At the elbow of an underwater arm, one piece joins the forearm tube to the joint and takes two actuators' pins. Datum: the elbow axis, which is z; x runs along the forearm.

- Upper arm: a fork with a 124 mm gap. Its two 25 mm pivot pins need seats 9 mm deep and M8 threads, in side faces at z = ±60.3.
- Elbow actuator: an eye 18 mm thick with 13 mm radius, its bush 20 mm long, at x = 51, y = -19. The elbow folds through 140°: the rod lies along -x with the arm stretched, and swings through -y to 44° below +x. There the actuator's 56 mm tube reaches up to y = -38, between x = 90 and 116.
- Wrist actuator: foot at x = 97, y = 12, its bush 62 mm long, 60 mm across its collar; its rear corners swing 26 mm round the pin.
- Both are held by 12 mm shoulder screws, 35 and 80 mm long, with M10 ends.
- Forearm tube: inside y = -47.4 to 41.4 and z = ±54, wall 6.35 mm, starting at x = 46.

Each actuator can push or pull 10 kN. Sea water. Twenty-four a year.

Pivot, both actuator pins and the tube's seat must stay true to each other under 10 kN, so I mill the knuckle from one block of 6061.

A barrel of 46 mm radius, 120.65 mm wide, fills the fork with 1.7 mm a side for the bushes' flanges. From it a tang reaches to x = 116 and fits inside the tube.

A 20.4 mm slot, open toward -y and right across the barrel for the rod's swing, takes the elbow actuator's eye and ends 2 mm beyond it. The pin bears on 8 and 6.6 mm of metal beside the eye: 5,000 / (12 x 6.6) = 63 MPa at most. A second slot, 62.4 mm wide and open at the end, starts 31 mm behind the wrist actuator's pin and so clears its corners. It is open toward -y too, and lets in the folded elbow actuator's tube with 3 mm a side.

Six M5 screws in a row and one at each side hold the tube. Two 8 mm dowels take the wrist actuator's thrust: 5 kN each, 99 MPa in shear.

The part in build123d (millimetres):

```python
"""Elbow knuckle."""

import math
from collections import namedtuple
from build123d import *

LID_T = 9.53
FOOT_GAP, EYE_GAP, PIN_D = 62.4, 20.4, 12
LINK_W = 120.65
FORE_H, FORE_WALL, FORE_SHIFT, BARREL_R = 101.6, 6.35, -3, 46
FORE_SCREW_X, FORE_SCREW_ZS, FORE_SIDE_SCREW = 57, (-47, -31, -15, 15, 31, 47), (98, -30)
FORE_DOWEL = (66, 22)  # one in each side takes the wrist actuator's thrust
PIVOT_D = 25
ELBOW_EYE = (51, -19)
WRIST_FOOT = (97, 12)
PITCH = {2.5: 0.45, 3: 0.5, 4: 0.7, 5: 0.8, 6: 1, 8: 1.25, 10: 1.5, 12: 1.75}
UP = (0, 0, 1)
AHEAD = (0, -1, 0)
SIDES = (1, -1)


def outline(corners, plane=Plane.XY):
    """A polygon; a third number at a corner is its radius."""
    points = [Vector(*c[:2]) for c in corners]
    runs = []
    for k, corner in enumerate(corners):
        here, radius = points[k], corner[2] if len(corner) > 2 else 0
        back, on = (points[k - 1] - here).normalized(), (points[(k + 1) % len(points)] - here).normalized()
        half = math.radians(back.get_angle(on)) / 2
        leg = radius / math.tan(half)
        runs.append((here + back * leg, radius and here + (back + on).normalized() * (radius / math.sin(half) - radius), here + on * leg))
    return face_of(runs, plane)


def face_of(runs, plane):
    edges = []
    for (start, middle, end), following in zip(runs, runs[1:] + runs[:1]):
        if isinstance(middle, Vector):
            edges.append(Edge.make_three_point_arc(start, middle, end))
        if (following[0] - end).length > 1e-6:
            edges.append(Edge.make_line(end, following[0]))
    return plane * Face(Wire(edges))


def box_outline(x0, x1, y0, y1, radius=0, plane=Plane.XY):
    return outline([(x0, y0, radius), (x1, y0, radius), (x1, y1, radius), (x0, y1, radius)], plane)


def disc(x, y, d, plane=Plane.XY):
    return plane * Pos(x, y) * Face(Wire.make_circle(d / 2))


def blended(faces, radius):
    """The union of rounded outlines, with a radius where they meet."""
    own = [corner for face in faces for corner in face.vertices()]
    union = faces[0].fuse(*faces[1:]).face()
    return union.fillet_2d(radius, [corner for corner in union.vertices() if min(math.dist(corner, other) for other in own) > 1e-5])


Bore = namedtuple("Bore", "at along d depth kind fine", defaults=[None])


def bores(points, along, d, depth, kind="drill", fine=None):
    return [Bore(Vector(p), Vector(along), d, depth, kind, fine) for p in points]


def pitch_of(hole):
    return hole.fine or PITCH[hole.d]


def drilled_depth(hole):
    return hole.depth + 2.5 * pitch_of(hole)


def cutters(holes):
    """What the holes take away."""
    out = []
    for hole in holes:
        plane = Plane(hole.at, z_dir=hole.along)
        if hole.kind in ("sink", "lead"):
            out.append(Solid.make_cone(hole.d / 2, hole.d / 2 - hole.depth * math.tan(math.radians(45 if hole.kind == "sink" else 30)), hole.depth, plane))
        else:
            out.append(Solid.make_cylinder(hole.d / 2, hole.depth, plane))
        if hole.kind == "tap":
            out.append(Solid.make_cylinder((hole.d - pitch_of(hole)) / 2, drilled_depth(hole), plane))
        if hole.kind == "dowel":
            out.append(Solid.make_cylinder(round(hole.d - 0.2, 1) / 2, hole.depth + 1, plane))
    return out


def pin_holes(at, along, half, gap):
    """For a shoulder screw 12 that crosses a gap; at: the gap's middle; half: from there to the outer face."""
    at, along = Vector(at), Vector(along)
    seat, length = pin_seat(gap), pin_length(gap)
    holes = bores([at - along * half], along, 19, half - seat, "seat") if half > seat else []
    holes += bores([at - along * seat], along, PIN_D, length, "seat")
    room = half + seat - length
    return holes + bores([at + along * (length - seat)], along, 10, *((14, "tap") if room > 20 else (room, "tap through")))


def pin_seat(gap):
    return gap / 2 + (LID_T if gap == FOOT_GAP else 8)


def pin_length(gap):
    return 80 if gap == FOOT_GAP else 35


def pivot_holes(at, half, d, axis=UP):
    """Spigot seats and threads for a pair of pivot pins, one in each side."""
    at, axis = Vector(at), Vector(axis)
    return [hole for s in SIDES for hole in bores([at + axis * (s * half)], axis * -s, d, 9, "seat") + bores([at + axis * (s * (half - 9))], axis * -s, 8, 14, "tap")]


FORE_FRONT, FORE_BACK = FORE_SHIFT + FORE_H / 2, FORE_SHIFT - FORE_H / 2
TANG_HALF = LINK_W / 2 - FORE_WALL - 0.4
TANG_END = 116
KNUCKLE_HOLES = (pivot_holes((0, 0, 0), LINK_W / 2, PIVOT_D) + pin_holes((*ELBOW_EYE, 0), UP, LINK_W / 2, EYE_GAP) + pin_holes((*WRIST_FOOT, 0), UP, TANG_HALF, FOOT_GAP)
                 + bores([(FORE_SCREW_X, FORE_FRONT - FORE_WALL, z) for z in FORE_SCREW_ZS], AHEAD, 5, 11, "tap")
                 + [hole for s in SIDES for hole in bores([(*FORE_SIDE_SCREW, s * TANG_HALF)], (0, 0, -s), 5, 11, "tap") + bores([(*FORE_DOWEL, s * TANG_HALF)], (0, 0, -s), 7.97, 13.25, "dowel")])

front, back = FORE_FRONT - FORE_WALL, FORE_BACK + FORE_WALL + 0.8
with BuildPart() as knuckle:
    Cylinder(BARREL_R, LINK_W)
    tang = outline([(0, -38, 1), (BARREL_R + 2, back, 20), (TANG_END, back, 5), (TANG_END, front, 5), (0, front, 1)])
    extrude(blended([disc(0, 0, 2 * BARREL_R), tang], 12), TANG_HALF, both=True)
    extrude(box_outline(-60, 80, -60, -4), EYE_GAP / 2, both=True, mode=Mode.SUBTRACT)
    extrude(box_outline(WRIST_FOOT[0] - 31, 130, -60, 60), FOOT_GAP / 2, both=True, mode=Mode.SUBTRACT)
    add(cutters(KNUCKLE_HOLES), mode=Mode.SUBTRACT)

result = knuckle.part
```
